- Job: connect a rubber hose to the outlet of a hand pump so that it can be unscrewed for service.
- Pump side: G1/4 inside thread, 13 mm deep, in a round spout 21 mm across with a flat end. A fibre washer, 18 mm outside and 1.5 mm thick, seals there.
- Hose side: rubber, 9.5 mm bore and 17 mm outside. A 7 mm long ring is crimped round its end.
- Flow up to 172 mL/s; the loss in this piece should stay small beside 2 bar.
- Pressure up to 5 bar. The user swings and tugs the hose while aiming.
- It is put away wet and left for years.
- 1,500 a year.

Brass hexagon bar gives spanner flats without milling, so I turn the piece from 19 mm stock. The flats' face covers the 18 mm washer, and the corners are turned to 21 mm to match the spout.

The thread is 12 mm long. Less the washer, 10.5 mm enters a 13 mm hole, so it can't bottom before the washer is tight. A groove beside the hexagon lets the thread run out.

A 6.5 mm waterway carries 172 mL/s at 5.2 m/s, which costs roughly 0.13 bar. It still leaves 2.3 mm of wall under the thread's groove, the thinnest place on that side.

Three barbs, 10.7 mm across, stretch the 9.5 mm hose by 0.6 mm a side. Each slopes gently towards the tip, so the hose pushes on, and is steep towards the hexagon, so a tug makes it bite. The first barb lies under the crimped ring.

CAD program (CadQuery, mm):

```python
"""Hose tail."""

import math

import cadquery as cq

LEAD_IN, RELIEF = 0.7, 0.8  # chamfer and run-out depth of outside threads, in pitches
SPOUT_D = 21
TAIL_D, TAIL_PITCH, TAIL_L, TAIL_AF, TAIL_COLLAR = 13.16, 25.4 / 19, 12, 19, 6  # G1/4
HOSE_BORE = 9.5
BARB_D, BARB_PITCH, BARBS, WATERWAY = 10.7, 6, 3, 6.5  # for 3/8 in hose
BARB_L = (BARBS + 0.5) * BARB_PITCH


def hexagon(flats, corners, height):
    """Spanner flats from z = 0 up, with their corners turned off."""
    outline = cq.Workplane("XY").polygon(6, flats / math.cos(math.pi / 6)).extrude(height)
    return outline.intersect(cq.Workplane("XY").circle(corners / 2).extrude(height))


def relief(d, pitch, z):
    """The run-out groove of an outside thread, two pitches wide from z up."""
    return (
        cq.Workplane("XY", origin=(0, 0, z))
        .circle(d / 2)
        .circle(d / 2 - RELIEF * pitch)
        .extrude(2 * pitch)
    )


def barbs():
    """Outline of a hose barb, from its shoulder at z = 0 down to its tip."""
    root, points = HOSE_BORE / 2, [(HOSE_BORE / 2, 0)]
    for k in range(BARBS):
        z = -(k + 0.5) * BARB_PITCH
        points += [(root, z), (BARB_D / 2, z - 0.8), (BARB_D / 2, z - 1.3)]
    return points + [(root - 0.2, -BARB_L)]


tail = (
    cq.Workplane("XZ")
    .polyline([(0, 0), *barbs(), (0, -BARB_L)])
    .close()
    .revolve(360, (0, 0, 0), (0, 1, 0))
    .union(hexagon(TAIL_AF, SPOUT_D, TAIL_COLLAR))
    .union(cq.Workplane("XY").circle(TAIL_D / 2).extrude(TAIL_COLLAR + TAIL_L))
    .faces(">Z")
    .edges()
    .chamfer(LEAD_IN * TAIL_PITCH)
    .cut(relief(TAIL_D, TAIL_PITCH, TAIL_COLLAR))
    .faces(">Z")
    .workplane(origin=(0, 0, 0))
    .hole(WATERWAY)
)

result = tail
```
